This side frame carries one end of 16 driven rollers for 50 kg bags. x runs from the infeed end, heights from the floor, depths inward from the outer face.

- Section length 1,605 mm.
- Roller shafts: M10, height 445, x = 42 + 101.6k.
- Chain guard: on top at 545, M5 at x = 60, 350, 650, 1,100 and 1,500, depth 26. Its front drops at depth 58 to 60.
- Lower guard: M5 from below at x = 60, 802.5 and 1,545, depth 42.
- Legs: under 270, M8 at 56 either side of x = 198 and 1,270, depth 33.
- Gearmotor outside: centre x = 82, height 338, four M8 on a 70 mm square, 32 mm shaft.
- Drum portal: M8 at x = 448.4 and 550, height 295.
- Terminal box: M5 at x = 890 and 1,110, height 340.
- M8 screws: all ten go into DIN 929 weld nuts inside the channel.
- Load about 1.1 kN. 60 a year.

Legs below and a guard above fix this frame's height at 275 mm, and rollers, motor, portal and box all want one upright face. A channel gives them that in one piece, so I fold it from 5 mm S235.

Strength is no issue. With 1.1 kN at midspan between the legs the moment is about 295 N m, and a channel this deep sees some 2 MPa.

The lower flange is 60 mm wide, enough for the leg screws at 33 mm and the lower guard's at 42 mm. The upper lip is 55 mm, so the guard's front drops past it with 3 mm to spare.

The clearance holes are cut flat, which keeps their pitch true to the laser. Roller holes are 11 mm, so each M10 screw can sit 0.5 mm off either way, and two neighbours 1 mm off their pitch. Push all the rollers toward the same end before tightening, and the chains keep their tension. The ten M8 holes are 10.6 mm, because the weld nuts have a 10.5 mm collar that goes into the sheet. In the usual 9 mm clearance hole it would be 1.5 mm too big, and the nuts would not sit flat. A 40 mm hole clears the drive shaft. The M5 threads for guard and box are tapped in the sheet after folding.

The part in CadQuery (millimetres):

```python
"""Flattener far frame. Its outer face lies at y = 750, and depths run from there toward -y."""

import math
import cadquery as cq

LINK = 12.7  # 08B chain
ROLLER_Z = 445
SIDE_T = 5
FAR_LIP = 55
SIDE_FOOT = 60
LENGTH, WIDTH, BOTTOM, TOP = 1605, 750, 270, 545
FIRST, PITCH, ROLLERS = 42, 8 * LINK, 16
LEGS = (198, 1270)
GUARD = (60, 350, 650, 1100, 1500)
DRIVE_LEAD, DRIVE_CENTRES = 40, 9 * LINK
DRIVE_Z = ROLLER_Z - math.sqrt(DRIVE_CENTRES**2 - DRIVE_LEAD**2)
POST_Y = 33
PORTAL_GAP = 4
PORTAL_X = FIRST + (PORTAL_GAP + 0.5) * PITCH
BOX_AT = (1000, 340)
CLEAR = {5: 5.5, 6: 6.6, 8: 9, 10: 11, 12: 13.5, 16: 17.5, 20: 22}
NUT_HOLE = 10.6  # takes the 10.5 collar of a DIN 929 M8 weld nut

WEB = cq.Workplane("XZ", origin=(0, WIDTH, 0))
FOOT = cq.Workplane("XY", origin=(0, 0, BOTTOM))
LIP = cq.Workplane("XY", origin=(0, 0, TOP - SIDE_T))


def both(v, about=0):
    return about - v, about + v


def drill(part, plane, d, points):
    return part.cut(plane.pushPoints(points).circle(d / 2).extrude(SIDE_T))


def side_frame():
    """A folded channel with the holes that every section has."""
    t, w, low, top = SIDE_T, WIDTH, BOTTOM, TOP
    r = 2 * t  # outside bend radius
    part = (
        cq.Workplane("YZ")
        .moveTo(w - SIDE_FOOT, low)
        .lineTo(w - r, low)
        .tangentArcPoint((w, low + r), relative=False)
        .lineTo(w, top - r)
        .tangentArcPoint((w - r, top), relative=False)
        .lineTo(w - FAR_LIP, top)
        .lineTo(w - FAR_LIP, top - t)
        .lineTo(w - r, top - t)
        .tangentArcPoint((w - t, top - r), relative=False)
        .lineTo(w - t, low + r)
        .tangentArcPoint((w - r, low + t), relative=False)
        .lineTo(w - SIDE_FOOT, low + t)
        .close()
        .extrude(LENGTH)
    )
    part = drill(part, WEB, CLEAR[10], [(FIRST + k * PITCH, ROLLER_Z) for k in range(ROLLERS)])
    part = drill(part, FOOT, NUT_HOLE, [(x, w - POST_Y) for leg in LEGS for x in both(56, leg)])
    part = drill(part, LIP, 5, [(x, w - 26) for x in GUARD])
    part = drill(part, FOOT, CLEAR[5], [(x, w - 42) for x in (60, LENGTH / 2, LENGTH - 60)])

    gearbox_x = FIRST + DRIVE_LEAD
    part = drill(part, WEB, NUT_HOLE, [(x, z) for x in both(35, gearbox_x) for z in both(35, DRIVE_Z)])
    return drill(part, WEB, 40, [(gearbox_x, DRIVE_Z)])


def make_flattener_far_frame():
    part = side_frame()
    part = drill(part, WEB, NUT_HOLE, [(x, BOTTOM + 25) for x in both(PITCH / 2, PORTAL_X)])
    return drill(part, WEB, 5, [(x, BOX_AT[1]) for x in both(110, BOX_AT[0])])


result = make_flattener_far_frame()
```
